On one side of a robot's shoulder a curved steel hood covers the top of a round casting, and this flat piece has to carry it. The hood is a 3 mm strip, 114 mm wide, rolled to 228 mm outside radius about the shoulder axis and running from 15° to 165°; its edge is welded to the piece's inner face. The casting offers a flat pad 152 mm above the axis, with four M8 threads at ±50 mm across and ±14 mm up and down from its middle. A motor with its adapter, 239 mm across the corners, sits on the shoulder axis and must come off without disturbing the guard. Expect dust and weld spatter; 300 a year are wanted.

The load is little more than the hood's own weight, so 3 mm mild steel sheet is enough, and it welds readily to a strip of the same thickness.

The shape is a band round the shoulder axis. Its outer radius of 228 mm is flush with the hood, which leaves a clean corner to weld. Its inner radius of 128 mm clears the motor's corners by about 8 mm, so the motor pulls straight out. The band runs a little past both ends of the hood, and its corners are rounded to 6 mm because people reach past them.

Four 9 mm holes match the pad. The laser cuts outline and holes in one go, with no bending. Paint follows the welding, which would burn it.

CAD program (CadQuery, mm):

```python
"""Guard plate."""

import math
import cadquery as cq


def corners(a, b, x=0, y=0):
    return [(x + a / 2, y + b / 2), (x - a / 2, y + b / 2), (x - a / 2, y - b / 2), (x + a / 2, y - b / 2)]


SHOULDER_OUT, SHOULDER_UP = 400, 740
CLEARANCE = {3: 3.4, 4: 4.5, 5: 5.5, 6: 6.6, 8: 9, 10: 11, 12: 13.5, 16: 17.5, 20: 22}
GUARD_PAD = (-SHOULDER_OUT, SHOULDER_UP + 152)
GUARD_BOLT_SIZE, GUARD_BOLTS = 8, corners(100, 28)
GUARD_R = 228
GUARD_INNER_R = 128
GUARD_SPAN = (15, 165)
GUARD_SHEET = 3


def belt(circles):
    """Start, middle and end of each arc of a belt laid anticlockwise round circles (x, y, r)."""
    spans, arcs = [], []
    for (x0, y0, r0), (x1, y1, r1) in zip(circles, circles[1:] + circles[:1]):
        spans.append(math.atan2(y1 - y0, x1 - x0) - math.acos((r0 - r1) / math.hypot(x1 - x0, y1 - y0)))
    for (x, y, r), come, go in zip(circles, spans[-1:] + spans, spans):
        wrap = (go - come) % math.tau - (math.tau if r < 0 else 0)
        arcs.append([(x + r * math.cos(come + k * wrap / 2), y + r * math.sin(come + k * wrap / 2)) for k in range(3)])
    return arcs


def around(circles):
    first, *others = belt(circles)
    flat = cq.Workplane("XY").moveTo(*first[0]).threePointArc(first[1], first[2])
    for start, middle, end in others:
        flat = flat.lineTo(*start).threePointArc(middle, end)
    return flat.close()


GUARD_TIPS = [[(r * math.cos(math.radians(a)), r * math.sin(math.radians(a)), 6) for r in (GUARD_INNER_R + 6.1, GUARD_R - 5.9)] for a in (GUARD_SPAN[0] - 2, GUARD_SPAN[1] + 2)]
GUARD_OUTLINE = [*GUARD_TIPS[0], (0, 0, GUARD_R), *GUARD_TIPS[1][::-1], (0, 0, -GUARD_INNER_R)]

plate = (
    around(GUARD_OUTLINE)
    .extrude(GUARD_SHEET)
    .faces(">Z")
    .workplane(origin=(0, GUARD_PAD[1] - SHOULDER_UP, GUARD_SHEET))
    .pushPoints(GUARD_BOLTS)
    .hole(CLEARANCE[GUARD_BOLT_SIZE])
)

result = plate
```
